This spring holds a small relief flap shut in a pool cleaner's suction duct, under chlorinated water. It sits round the flap's 4 mm hinge pin in a space 14.5 mm long where one end of the flap's 12 mm knuckle is cut away, with one end bearing on the flap's underside, 4 mm above the pin's axis, and the other under the duct's roof, about 6 mm above it. The flap needs about 36 N mm to stay shut and 65 N mm when it has swung open by 45°; 30,000 springs are needed a year.

The two torques ask for a rise of about 29 N mm over 45°, so the spring must be soft and well wound up when shut. That means many turns of thin wire.

Wire of 1 mm on a 7 mm mean diameter with about 11 turns gives 190,000/(3,888 x 7 x 11.3) = 0.62 N mm per degree, legs included. It is wound 70° short of its fitted angle. The coil is 6 mm inside on a 4 mm pin and settles sideways, which I expect to cost 14°. The remaining 56° give 35 N mm shut and 63 N mm open. The wire then sees 63/0.098 = 640 MPa, which suits hard-drawn 316, and that also stands the chlorine.

At a pitch of 1.15 mm the coil is 13.6 mm long and fits its space without rubbing turn on turn. The long leg, 14 mm, reaches past the middle of the flap. The short one, 7.5 mm, bears under the roof.

The model, in FreeCAD:

```python
"""Flap spring. Drawn as fitted, with the flap shut; free, its coil turns through 70° less. The long leg lies under the flap, the short one under the duct's roof. z is the pin's axis, y points up."""

import FreeCAD as App
import Part
from FreeCAD import Vector
from math import asin, atan2, degrees, hypot, radians, tan

HOUSING_W = 32
DUCT_DRAFT = 1
FLAP_T = 2
FLAP_PLAY = 0.3
WIRE_D = 1
COIL_R = 3.5
COIL_PITCH = 1.15
COILS = 11
TAIL_FLAP = 14
TAIL_SHELF = 7.5
DUCT = HOUSING_W / 2
FLAP_FACE = COIL_R + WIRE_D / 2  # from the hinge to the flap's lower face
KNUCKLE_R = FLAP_FACE + FLAP_T
SHELF_GAP = KNUCKLE_R + FLAP_PLAY - WIRE_D / 2 - DUCT * tan(radians(DUCT_DRAFT))  # from the hinge to the spring's short leg
COIL_ANGLE = 360 * COILS - degrees(asin(SHELF_GAP / hypot(COIL_R, TAIL_SHELF)) - atan2(COIL_R, TAIL_SHELF))

coil = Part.makeHelix(COIL_PITCH, COIL_PITCH * COIL_ANGLE / 360, COIL_R)
coil.rotate(Vector(0, 0, 0), Vector(0, 0, 1), 90)
edge = coil.Edges[0]
start, end = edge.valueAt(edge.FirstParameter), edge.valueAt(edge.LastParameter)
start_way, end_way = edge.tangentAt(edge.FirstParameter), edge.tangentAt(edge.LastParameter)


def level(way):
    return Vector(way.x, way.y, 0).normalize()


start_circle = Part.Wire([Part.Circle(start, start_way, WIRE_D / 2).toShape()])
end_circle = Part.Wire([Part.Circle(end, end_way, WIRE_D / 2).toShape()])

spring = coil.makePipeShell([start_circle], True, True)
spring = spring.fuse(Part.Face(start_circle).extrude(level(start_way) * -TAIL_FLAP))
spring = spring.fuse(Part.Face(end_circle).extrude(level(end_way) * TAIL_SHELF))

result = spring.removeSplitter()
Part.show(result)
```
